Each wrist joint of our robot arm has a service opening, through which a fitter reaches a cable plug and the joint's screws. It needs a lid: three to an arm, 1,800 a year.

Zero is the floor of the round recess that takes the lid. The recess is 51 mm across, in the end of a 72 mm housing whose domed face has a radius of 187 mm and its crown at +4. The lid should continue that dome. The opening is 36.5 mm across. Round it, in a step 40 mm across and 1 deep, lies a foam gasket 1.5 thick. Three blind M2 threads, 5 deep, stand on a 45 mm circle. The plug's top reaches to -2. Expect splashes, dust, and people's hands and sleeves.

The lid is seen and touched, and carries no load beyond a hand's push, so I mould it in ABS at 1,800 a year.

It is 50.8 mm across, 0.1 mm clear all round, and its top follows the housing's dome. The outer ring rests on the recess floor. That stop squeezes the gasket from 1.5 to 1 mm, whatever the screws do. The flat underside runs in to 30.5 mm across, so it covers the whole gasket. Inside that it is hollowed, which keeps the middle at 2.3 mm instead of 4 and avoids a sink mark on the crown.

The three M2 countersunk screws lie outside the gasket, and their threads are blind, so no hole leads past the seal. Their heads sit about half a millimetre under the dome, where they can't catch a sleeve.

The part in build123d (millimetres):

```python
"""Wrist lid. The floor of its recess, zero in the brief, lies at z = 52 here; the dome looks up."""

import functools
from build123d import *

EDGE = 0.3
WRIST_D = 72
CAP_CROWN = 56
CAP_EDGE = 52.5
LID_D, LID_SEAT, LID_PCD = 51, 52, 45
LID_HOLE_D = 36.5


def bolt_circle(pcd, count, z, start=0):
    """Places round the axis, looking up."""
    return [Rot(0, 0, start + 360 * k / count) * Pos(pcd / 2, 0, z) for k in range(count)]


def outline(profile):
    """A turned profile of (diameter, z) or (diameter, z, chamfer) as points (radius, z)."""
    corners, points = [Vector(p[0] / 2, p[1]) for p in profile], []
    for k, (p, here) in enumerate(zip(profile, corners)):
        sides = (corners[k - 1], corners[(k + 1) % len(corners)])
        points += [here + (side - here).normalized() * p[2] for side in sides] if len(p) > 2 else [here]
    return [(p.X, p.Y) for p in points]


def half_section(profile):
    with BuildSketch(Plane.XZ) as section:
        with BuildLine():
            Polyline(*outline(profile), close=True)
        make_face()
    return section.sketch


def pilot_drill(d):
    return round(d, 1) - 0.2


@functools.cache
def hole_shape(d, depth, sink, tap, tap_depth, pitch, kind):
    if tap:
        wall = [(tap, 1), (tap, -tap_depth), (d, -tap_depth), (d, -depth)]
    elif sink:
        wall = [(sink + 2, 1), (d, (d - sink) / 2), (d, -depth)]
    elif kind == "ream":
        wall = [(d + 2 * EDGE, 1), (d + 2 * EDGE, 0), (d, -EDGE), (d, -depth), (pilot_drill(d), -depth), (pilot_drill(d), -depth - 0.6)]
    elif kind == "chamfer":
        wall = [(d + 2 * EDGE, 1), (d + 2 * EDGE, 0), (d, -depth)]
    else:
        wall = [(d, 1), (d, -depth)]
    point = 0 if kind in ("flat", "chamfer") else 0.3 * wall[-1][0]
    with BuildPart() as shape:
        revolve(half_section([(0, 1), *wall, (0, wall[-1][1] - point)]), Axis.Z)
    return shape.part


def holes(drillings):
    return [hole.spot * hole_shape(*hole[1:]) for hole in drillings]


def turned_part(profile, drillings=()):
    with BuildPart() as piece:
        revolve(half_section(profile), Axis.Z)
        if drillings:
            add(holes(drillings), mode=Mode.SUBTRACT)
    return piece.part


def lid_spots(z):
    return bolt_circle(LID_PCD, 3, z, 180)


LID_SCREW_Z = LID_SEAT + 2.1

edge = CAP_CROWN - (CAP_CROWN - CAP_EDGE) * (LID_D / WRIST_D) ** 2
with BuildPart() as lid:
    with BuildSketch(Plane.XZ):
        with BuildLine():
            TangentArc((0, CAP_CROWN), (LID_D / 2 - 0.15, edge), tangent=(1, 0))
            Polyline((LID_D / 2 - 0.15, edge), (LID_D / 2 - 0.1, LID_SEAT), (LID_HOLE_D / 2 - 3, LID_SEAT), (LID_HOLE_D / 2 - 4, LID_SEAT + 1), (0, CAP_CROWN - 2.3), (0, CAP_CROWN))
        make_face()
    revolve(axis=Axis.Z)
    for spot in lid_spots(LID_SCREW_Z):
        add(spot * turned_part([(0, 2), (4.6, 2), (4.5, 0), (2.4, -1.05), (2.4, -3), (0, -3)]), mode=Mode.SUBTRACT)

result = lid.part
```
